A tablet in a 240 mm wide case leans on a robot's roof, and needs a prop that sets its angle and stops it when a hand tips it 8 degrees forward. All sizes are from the case's hinge line: the roof's seat is 5 mm below; two hook-and-loop pads let in level with it, 26 mm fore and aft by 40 mm, are centred 47 mm behind and 23 mm to either side; a fabric hinge, 200 mm wide, is glued to the prop's base; and the flat back of the case passes 3 mm in front of the line, leaning back 38 degrees. On that back is a hooked stay, 40 mm wide, 3 mm thick and 8.5 mm high over its upturned hook, which should catch the prop 44 mm from the hinge, where a 10 N pull at the tablet's top edge, 148 mm up, arrives as 34 N. One a year.

Folding a sheet into a triangle gives a stiff prop from one flat piece, so this is 2 mm ABS, cut out on a router and folded twice on a line heater. A laser would melt its edges and give off hydrogen cyanide. At 238 mm it is almost as wide as the case.

The base lies flat on the pads. From its rear fold a 50 mm panel rises at 50 degrees to a ridge 46 mm up, and the ridge meets the case's back and sets the 38 degrees. A 43 mm flap runs down in front.

The stay enters a window in this flap, 43 x 11.5 mm, which leaves 1.5 mm on each side of it. The window starts 6 mm below the ridge, so the hook pulls next to the fold, where the sheet is stiffest. The line of the 34 N passes 17 mm from the rear fold, and bends it with about 0.6 N m. On 238 x 2 mm that is only 4 MPa.

The part in CadQuery (millimetres):

```python
"""Folded cover: the prop. Origin in the middle of the base's front edge, on its underside, 4 mm behind the hinge line and 5 mm below it; x forward, z up.
The constants' x and z are the robot's, in which the hinge line lies at x 107.1, z 246."""

from math import cos, radians, sin
import cadquery as cq

CASE_BACK = 11
LEAN = 38
SCREEN_AT = cq.Vector(69, 0, 317.5)
SCREEN_OUT = cq.Vector(cos(radians(LEAN)), 0, sin(radians(LEAN)))
CASE_BACK_AT = SCREEN_AT - SCREEN_OUT * CASE_BACK
COVER_W, COVER_T, FOLD_R, COVER_Z = 238, 2, 2, 241
COVER_HEEL_X, COVER_TOE_X, PROP_SLOPE, FLAP_SLOPE, FLAP_L = 44.5, 103, 50, 65, 43
HEEL = cq.Vector(COVER_HEEL_X, 0, COVER_Z + COVER_T + FOLD_R)
PROP_WAY = cq.Vector(cos(radians(PROP_SLOPE)), 0, sin(radians(PROP_SLOPE)))
PROP_L = ((CASE_BACK_AT - HEEL).dot(SCREEN_OUT) - FOLD_R - COVER_T) / PROP_WAY.dot(SCREEN_OUT)
COVER_RUNS = [(COVER_TOE_X - COVER_HEEL_X, 180 - PROP_SLOPE), (PROP_L, PROP_SLOPE + FLAP_SLOPE), (FLAP_L, 0)]
FLAP_WAY = cq.Vector(cos(radians(FLAP_SLOPE)), 0, -sin(radians(FLAP_SLOPE)))
FLAP_OUT = cq.Vector(sin(radians(FLAP_SLOPE)), 0, cos(radians(FLAP_SLOPE)))
FLAP_AT = HEEL + PROP_WAY * PROP_L + FLAP_OUT * FOLD_R  # the top of the flap's inner face
STAY_W = 40
STAY_T = 3
STAY_CATCH = 4
STAY_PLAY = 1.5
STAY_FROM = 6
STAY_WINDOW = (STAY_CATCH + STAY_T + 3 * STAY_PLAY, STAY_W + 2 * STAY_PLAY)


def strip(start, heading, runs, thickness, radius):
    """A folded strip seen from the side: runs of (length, fold in degrees) along its outer face, which turns clockwise."""
    at, outer, inner = cq.Vector(*start), [], []
    right = lambda angle: cq.Vector(sin(radians(angle)), -cos(radians(angle)))
    for length, fold in runs:
        to = at + right(heading + 90) * length
        outer.append([at, to])
        inner.append([p + right(heading) * thickness for p in (at, to)])
        if fold:
            centre = to + right(heading) * (radius + thickness)
            outer.append([centre - right(heading - fold * f) * (radius + thickness) for f in (0, 0.5, 1)])
            inner.append([centre - right(heading - fold * f) * radius for f in (0, 0.5, 1)])
        at, heading = outer[-1][-1], heading - fold
    end = [outer[-1][-1], inner[-1][-1]]
    back = [points[::-1] for points in reversed(inner)]
    section = cq.Workplane("XZ").moveTo(*start)
    for points in outer + [end] + back:
        if len(points) == 2:
            section = section.lineTo(points[1].x, points[1].y)
        else:
            section = section.threePointArc(points[1], points[2])
    return section.close()


cover = strip((0, 0), 180, COVER_RUNS, COVER_T, FOLD_R).extrude(COVER_W / 2, both=True)

# window for the stay
window_at = FLAP_AT - cq.Vector(COVER_TOE_X, 0, COVER_Z) + FLAP_WAY * (STAY_FROM + STAY_WINDOW[0] / 2)
window = (
    cq.Workplane(cq.Plane(window_at, FLAP_WAY, FLAP_OUT))
    .placeSketch(cq.Sketch().rect(*STAY_WINDOW).vertices().fillet(1))
    .extrude(COVER_T)
)

result = cover.cut(window)
```
